- Purpose: pass the landing load of a 50 kg drone from its sprung landing plate, outside the hull, to a keel bar inside, without squeezing the thin plastic belly between them.
- The bar's flat underside is 12 mm wide. The plate's top lies 26 mm below it, and parallel.
- An M5 screw comes up through the plate and threads into the middle of the bar.
- Four such places, 24 mm apart along the aircraft and 64 mm across.
- The 2 mm belly can be drilled to suit.
- Worst landing: 245 N on one foot, 233 mm from the middle, which presses with about 510 N here. Screw preload, about 5 kN, comes on top.
- Wet and salty outside. 240 a year.

The gap sets the length at 26 mm. What remains is the diameter and the metal. I turn the piece from 6061-T6 bar: both ends come out square and the length is true, so the plate sits level against all four.

The outside is 12 mm, as wide as the bar it presses on, so no part of the end hangs over. The bore is 5.5 mm, which clears the M5 screw.

Preload decides the stress, not the landing. A 0.4 mm chamfer at each end leaves a ring from 5.5 to 11.2 mm, or 75 mm². With 5 kN of preload and 0.5 kN of landing load that is 73 MPa, well below yield at about 240 MPa. The chamfers also help the piece through its hole in the belly.

Anodising suits the wet end.

The part in CadQuery (millimetres):

```python
"""Gear spacer."""

import cadquery as cq

BREAK = 0.4  # chamfer on turned pieces
CLEAR = {2.2: 2.5, 2.5: 2.9, 2.9: 3.2, 3: 3.4, 4: 4.5, 5: 5.5, 6: 6.6}  # clearance holes, by screw
RAIL_H = 10
RAIL_TOP = -145
SPACER_D = 12
BOW_TOP = -181
GEAR_SPACER = RAIL_TOP - RAIL_H - BOW_TOP


def make_spacer(length, across=SPACER_D):
    return (
        cq.Workplane("XY")
        .circle(across / 2)
        .extrude(-length)
        .edges("%CIRCLE")
        .chamfer(BREAK)
        .faces(">Z")
        .workplane()
        .hole(CLEAR[5])
    )


result = make_spacer(GEAR_SPACER)
```
